The battery bay of a park vehicle is open underneath. Close it against spray, stones and grass with a part that a mechanic can take off from below. There will be 1,000 a year.

Measure z from the road, x from the bay's middle along the vehicle, and y from its centre line. Two frame rails have their undersides at z = 140, with M5 threads at x = ±250, y = ±150. Outboard, the plastic side skirts end at y = ±420, z = 166, and from there their undersides rise outward at 12°. They accept tapping screws at x = ±250, y = ±438. The bay is 622 mm long, between two cross tubes that lie on the rails with their undersides at z = 203.5. Nothing may hang lower than 120 mm. The part carries no load but must survive scraping over a kerb, also in frost.

Scraping in frost would crack a stiff plastic and dent thin metal, so this is 3 mm HDPE, which gives way and springs back. It needs no paint.

The shape is a shallow trough. A flat middle lies against the rails, and from about y = ±298 two wings rise at 12° to lie under the skirts. Their bends have a 40 mm radius. The wings climb only 33 mm and the turned-up ends 63 mm, so a heated sheet draws easily over one simple form, which is cheap at 1,000 a year.

The trimmed outline is 660 × 908 mm, 19 mm longer than the bay at each end and 34 mm past the skirts' edges, so at the skirts spray has to turn a corner to get in. Flat ends would lie up to 63.5 mm below the cross tubes, and what the wheels throw up would pass straight in over the tray. Both ends therefore turn up to z = 200 between y = ±415, which is 3.5 mm under the tubes and 5 mm inside the skirts. A 44 mm gap for each rail leaves 3 mm on either side of it, which also lets water out. At these gaps and under the skirts the sheet ends at x = ±316, before the bend. The turned-up ends lean out by 3°, so that the same form draws them. Eight 12 mm holes take the screws, four into the rails and four into the skirts, under 25 mm washers that are tightened only until they lie flat, so that the sheet can slide. HDPE grows by about 0.17 mm per metre and kelvin more than the steel frame. Over 40 K that is 3.4 mm between screws 500 mm apart, and 6.0 mm between the skirts' screws, 876 mm apart; the holes give 7 mm. Holes of 5.5 mm would give only 0.5 mm. In heat the other 2.9 mm of the 3.4 could bow the sheet down by about 24 mm, to 113 mm above the road, and in frost it would pull at its screws. Screws this loose would shake out of the rails' steel threads, so those four take medium thread locker; the tapping screws grip in the skirts' plastic. The underside lies 137 mm above the road.

The part in CadQuery (millimetres):

```python
"""Undertray."""

import math
import cadquery as cq

SKIN = 3
SKIRT_FOOT = 166
SKIRT_IN = 420
WING = 12
LOW_Z = 140
LOW_Y = 150
BAY_X = 330
TRAY_SCREW_X = (-250, 250)
TRAY_HOLE = 12  # the sheet grows and shrinks under 25 mm washers
DRAFT = 3
END_TOP = 200  # the ends turn up to just under the cross tubes
END_Y = 415  # and stop short of the skirts
END_R = 6  # inside their bend
END_CUT = 14  # beside them the sheet ends before the bend
RAIL_GAP = 44
SIDES = (-1, 1)


def sin(a):
    return math.sin(math.radians(a))


def cos(a):
    return math.cos(math.radians(a))


def tan(a):
    return math.tan(math.radians(a))


WING_ROOT = SKIRT_IN - (SKIRT_FOOT - LOW_Z) / tan(WING)


def on_wing(x, side, out=0):
    """The place of a screw where the undertray laps the skirt; its z points down and out."""
    normal = cq.Vector(0, side * sin(WING), -cos(WING))
    origin = cq.Vector(x, side * (SKIRT_IN + 18), SKIRT_FOOT + 18 * tan(WING)) + normal * out
    return cq.Plane(origin, (1, 0, 0), normal)


def undertray_form(t):
    """What lies above the undertray; t = 0 is its lower face."""
    drop, edge = SKIN - t, SKIRT_IN + 120
    root = WING_ROOT + drop * tan(WING / 2)
    high = END_TOP + 100

    def reach(z):
        return BAY_X - t + (z - END_TOP) * tan(DRAFT)

    half = [(root, LOW_Z - drop), (edge, LOW_Z - drop + (edge - root) * tan(WING)), (edge, high)]
    ends = [(s * reach(z), z) for s, z in ((-1, 0), (1, 0), (1, high + 10), (-1, high + 10))]
    return (
        cq.Workplane("YZ")
        .polyline([(-y, z) for y, z in half[::-1]] + half)
        .close()
        .extrude(BAY_X + 60, both=True)
        .edges("|X")
        .edges("<Z")
        .fillet(40 + drop)
        .intersect(cq.Workplane("XZ").polyline(ends).close().extrude(edge + 10, both=True))
        .edges()
        .filter(lambda e: abs(e.startPoint().x - e.endPoint().x) < 10 and e.Center().z < END_TOP)
        .fillet(END_R + drop)
    )


def undertray_blank():
    """Seen from above: the turned-up ends leave room for rails and skirts."""
    foot, out = BAY_X - END_CUT, BAY_X + 10
    low, high = LOW_Y - RAIL_GAP / 2, LOW_Y + RAIL_GAP / 2
    middle = cq.Workplane("XY").rect(2 * out, 2 * low).extrude(END_TOP)
    outer = (
        cq.Workplane("XY")
        .pushPoints([(0, s * (high + END_Y) / 2) for s in SIDES])
        .rect(2 * out, END_Y - high)
        .extrude(END_TOP)
    )
    return (
        cq.Workplane("XY")
        .rect(2 * foot, 2 * (SKIRT_IN + 34))
        .extrude(END_TOP)
        .edges("|Z")
        .fillet(20)
        .union(middle)
        .union(outer)
        .edges("|Z")
        .filter(lambda e: abs(e.Center().x) < foot + 1 and abs(e.Center().y) < END_Y + 1)
        .fillet(6)
    )


def undertray_screws():
    flat = [cq.Plane((x, s * LOW_Y, LOW_Z - SKIN), (1, 0, 0), (0, 0, -1)) for x in TRAY_SCREW_X for s in SIDES]
    return flat + [on_wing(x, s, SKIN) for x in TRAY_SCREW_X for s in SIDES]


part = undertray_blank().intersect(undertray_form(0)).cut(undertray_form(SKIN))
for plane in undertray_screws():
    part = part.cut(cq.Workplane(plane).circle(TRAY_HOLE / 2).extrude(5, both=True))

result = part
```
